A robot's circuit boards hang on the inside of a flat steel cover, which closes a window in an iron casting. Something must keep water out of that joint.

All positions are from the middle of the window.
- Window: 186 × 116 mm, corners R8.
- Cover: 3 mm sheet, 230 × 156 mm, corners R14.
- Ten M6 screws: at ±34 and ±103 mm along the length, each 68 mm above and below; and at ±103 mm on the centre line.
- With the screws tight, the cover stands 1.4 mm off the milled face.
- Sealing to IP67, against coolant mist and hosing.
- The cover comes off for service and goes back on the same seal.
- 1,500 a year.

A 3 mm cover held at up to 69 mm spacing bows between its screws if the seal pushes back hard. That rules out solid rubber and asks for something soft that takes up no water: closed-cell foam.

I choose 2 mm sheet. Squeezed to the 1.4 mm gap it gives up 30% of its thickness, enough to follow a slightly bowed cover and still spring back after service.

The foam alone can't hold the cover at 1.4 mm. Soft foam at that squeeze pushes back with roughly 100 N per screw, while a tight M6 pulls with several thousand, so the screws would crush the foam round their holes and bow the cover. So each screw passes through a steel ring 10 mm outside, 6.4 mm inside and 1.4 mm thick, on which the cover lands. A 6.6 mm hole would clear the screw but leave no room for the ring. The ten holes are 9.5 mm, so that the foam grips the rings and keeps them when the cover comes off. The rings are separate pieces, pushed in before the gasket is fitted.

The outline follows the cover and the opening follows the window, so the whole border seals: 22 mm wide at the ends and 20 mm along the top and bottom. Water can creep down a screw, so the foam between hole and window matters most; with the rings in, 5 mm of it remains unbroken beside the straight edges. One stroke of a steel-rule die cuts outline, holes and opening together, which keeps them true to each other.

The model, in CadQuery:

```python
"""Board gasket."""

import cadquery as cq

FOAM_T = 2

HATCH_W, HATCH_H = 230, 156
HATCH_SCREWS = [(u, v) for u in (-103, -34, 34, 103) for v in (-68, 68)] + [(-103, 0), (103, 0)]
STOP_RING_HOLE = 9.5  # grips a steel ring 10 x 6.4 x 1.4, on which the cover lands

window = (
    cq.Workplane("XY")
    .rect(HATCH_W - 2 * 22, HATCH_H - 2 * 20)
    .extrude(FOAM_T)
    .edges("|Z")
    .fillet(8)
)

result = (
    cq.Workplane("XY")
    .rect(HATCH_W, HATCH_H)
    .extrude(FOAM_T)
    .edges("|Z")
    .fillet(14)
    .cut(window)
    .faces(">Z")
    .workplane(origin=(0, 0, FOAM_T))
    .pushPoints(HATCH_SCREWS)
    .hole(STOP_RING_HOLE)
)
```
